- Two separate compressed-air lines end here, on a robot's elbow, and tool hoses plug in.
- Seat: a flat 88 x 52 mm pad. From its centre, two M6 threads, 15 mm deep, lie on the long axis at −33 and +14 mm.
- Supply hoses arrive along the long axis at the + end. Each has a push-in fitting with an M12 thread 8 mm long, 5 mm bore and a hexagon 19 mm across flats.
- Outlets: two quick couplings pointing straight away from the pad, M12 with an 8 mm thread, 7 mm bore, Ø22 at the widest.
- Pressure: 6 bar. The lines must not connect.
- Outdoor-type exposure to water spray.
- Needed: 300 a year.

Each line has to turn a right angle between two threaded ports. Crossing drilled holes do that in a plain block, so it is milled from aluminium 6061-T6, drilled in a jig, and painted. At 300 a year a casting would still need all the same drilling.

The two lines sit 24 mm apart, which leaves 2 mm between the Ø22 couplings. Ø8 passages run in from the hose end and stop under the outlets. They are blind, so no plugs are needed, and they are wider than either fitting's bore.

The block is 84 x 48 x 22 mm and fits within the pad. At 22 mm it has 5 mm of metal beside the M12 hose threads. The outlets are threaded 10 mm deep, and their tap drill breaks into the passages while leaving almost 7 mm below.

Two 6.6 mm holes take screws into the pad. The one at +14 mm passes between the passages with 4.7 mm of wall on each side.

CAD program (CadQuery, mm):

```python
"""Air block."""

import cadquery as cq

PITCH = {3: 0.5, 4: 0.7, 5: 0.8, 6: 1, 8: 1.25, 10: 1.5, 12: 1.75, 16: 2, 20: 2.5, 24: 3}
CLEARANCE = {3: 3.4, 4: 4.5, 5: 5.5, 6: 6.6, 8: 9, 10: 11, 12: 13.5, 16: 17.5, 20: 22}
TAP_RUN_OUT = 3  # pitches of drilled hole under a blind thread
AIR_BLOCK = (84, 48, 22)
AIR_PORTS = (-12, 12)
AIR_OUTLETS = [(-12, y) for y in AIR_PORTS]
AIR_FEEDS = [(y, 0) for y in AIR_PORTS]
AIR_BLOCK_HOLES = [(-33, 0), (14, 0)]


def drill(body, face, points, d, depth):
    """Cuts holes into a face, placed from the middle of the block."""
    plane = body.faces(face).workplane(origin=(0, 0, AIR_BLOCK[2] / 2))
    return plane.pushPoints(points).hole(d, depth)


def tapped(body, face, points, d, depth):
    """A thread has its tap drill's run-out under it."""
    body = drill(body, face, points, d, depth)
    return drill(body, face, points, d - PITCH[d], depth + TAP_RUN_OUT * PITCH[d])


block = cq.Workplane("XY").box(*AIR_BLOCK, centered=(True, True, False)).edges("|Z").fillet(4)
block = tapped(block, ">Z", AIR_OUTLETS, 12, 10)
block = tapped(block, ">X", AIR_FEEDS, 12, 12)
block = drill(block, ">X", AIR_FEEDS, 8, AIR_BLOCK[0] / 2 + 11)
block = drill(block, ">Z", AIR_BLOCK_HOLES, CLEARANCE[6], AIR_BLOCK[2] + 1)

result = block
```
